- Main beam of a drone's inner wing panel. One design serves both sides.
- Datum: the aircraft's middle plane; distances run outward.
- Root: slides into a fork 46.6 mm wide. Two 12 mm pins cross it fore and aft at 25 and 150 mm. A solid block is bonded inside at each pin. A 10 mm spacer crosses the fork in the middle plane, at the beam's mid-height, and the beam must end short of it.
- Outer end: at most 1650 mm. The outer panel's beam, 28 x 45 mm, goes in from 1375 mm in a printed sleeve. An M6 screw from below locks it at 1510 mm.
- Room in height: 85 mm at the root, 68 mm at the outer end.
- Load at 3 g: 4.8 kN m at the outer pin, falling outward; shear 3.4 kN. Up to 42 kN on a pin.
- Ribs and foam are bonded to it, the ribs at 408, 631, 721, 980, 1330 and 1640 mm. At 1100 mm the flap servo's rib bears in the rear web, with a tongue 51.8 mm high that reaches 2.35 mm in.
- Weight matters. 48 a year.

It has to be hollow for the outer beam and deep for bending, so it is a box. 6061 extrudes well as a hollow section, and 7075 does not.

The section is 46 x 74 mm with 8 mm flanges and 4 mm webs. Just past the outer pin, where the webs are thinned, 4.8 kN m over 23.6 cm³ gives 203 MPa, against a yield of about 240. The width leaves 0.6 mm in the fork, and 2 mm chamfers lead it in.

The bending falls outward, so the flanges are milled down: 74 mm high to 200 mm out, 69 mm at 720, 64 mm at the end. Past the pins the webs carry little. Pockets 2.6 mm deep leave 1.4 mm there, and 3.4 kN gives about 21 MPa of shear. Round the outer beam they carry more: it brings in about 1.5 kN m over 272 mm, which makes up to 9 kN and 55 MPa. 6061 yields in shear at about 140. Full web stays between the pockets.

The pin holes are 12.1 mm. The lock screw's 6.2 mm hole goes through one flange only.

CAD program (FreeCAD, mm):

```python
"""Inner spar. The inner spar is a box with tapered flanges; the outer one is a solid bar that its pockets make an I-beam. z runs outward from the aircraft's middle plane, and y points down."""

import FreeCAD as App
import Part
from FreeCAD import Vector

BORE_R = 0.4  # in the corners of an extruded section
BREAK_Y = 1650


def block(x0, x1, y0, y1, z0, z1, axis, radius):
    """A box with round edges along an axis."""
    box = Part.makeBox(x1 - x0, y1 - y0, z1 - z0, Vector(x0, y0, z0))
    edges = [e for e in box.Edges if (e.Vertexes[1].Point - e.Vertexes[0].Point).cross(axis).Length < 1e-6]
    return box.makeFillet(radius, edges)


def prism(points, direction):
    """A closed outline, drawn along a direction."""
    return Part.Face(Part.makePolygon([*points, points[0]])).extrude(direction)


MAIN_SPAR, MAIN_FLANGE = (46, 74, 4), 8
ROOT_BOLTS = (25, 150)
SHOULDER_SCREW_D = 12  # shoulder diameter, h8
SPAR_HOLE = SHOULDER_SCREW_D + 0.1
INNER_SPAR_Y = (5.5, BREAK_Y - 3)
LOCK_Y = 1510
SPAR_TAPER, SPAR_CORNER = [(200, MAIN_SPAR[1]), (720, 69), (INNER_SPAR_Y[1], 64)], 1  # y and height: the inner spar's flanges are milled thinner as the moment falls
SPAR_BORE = (MAIN_SPAR[0] - 2 * MAIN_SPAR[2], MAIN_SPAR[1] - 2 * MAIN_FLANGE)
LOCK_SCREW = 6
SPAR_LEAD_IN, POCKET_R = 2, 6.5
WEB_POCKETS = (2.6, [(*span, 52) for span in ((190, 395), (420, 620), (645, 705), (735, 970), (990, 1320), (1340, 1610))])  # depth; span and height of each

X, Y, Z = Vector(1, 0, 0), Vector(0, 1, 0), Vector(0, 0, 1)

w, h, _ = MAIN_SPAR
a, b = SPAR_BORE
start, end = INNER_SPAR_Y

spar = block(-w / 2, w / 2, -h / 2, h / 2, start, end, Z, SPAR_CORNER)
spar = spar.cut(block(-a / 2, a / 2, -b / 2, b / 2, start - 1, end + 1, Z, 2 * BORE_R))

depth, pockets = WEB_POCKETS
cuts = []
for way in (1, -1):
    x0, x1 = sorted((way * (w / 2 - depth), way * (w / 2 + 1)))
    for z0, z1, height in pockets:
        cuts.append(block(x0, x1, -height / 2, height / 2, z0, z1, X, POCKET_R))

    taper = [Vector(-w, way * height / 2, z) for z, height in SPAR_TAPER]
    taper += [Vector(-w, way * h, end), Vector(-w, way * h, SPAR_TAPER[0][0])]
    cuts.append(prism(taper, X * (2 * w)))

    lead_in = [Vector(way * (w / 2 - SPAR_LEAD_IN), -h, start), Vector(way * w / 2, -h, start), Vector(way * w / 2, -h, start + SPAR_LEAD_IN)]
    cuts.append(prism(lead_in, Y * (2 * h)))

cuts.append(Part.makeCylinder((LOCK_SCREW + 0.2) / 2, h, Vector(0, 0, LOCK_Y), Y))
for z in ROOT_BOLTS:
    cuts.append(Part.makeCylinder(SPAR_HOLE / 2, 2 * h, Vector(-h, 0, z), X))

for tool in cuts:
    spar = spar.cut(tool)

result = spar.removeSplitter()
Part.show(result)
```
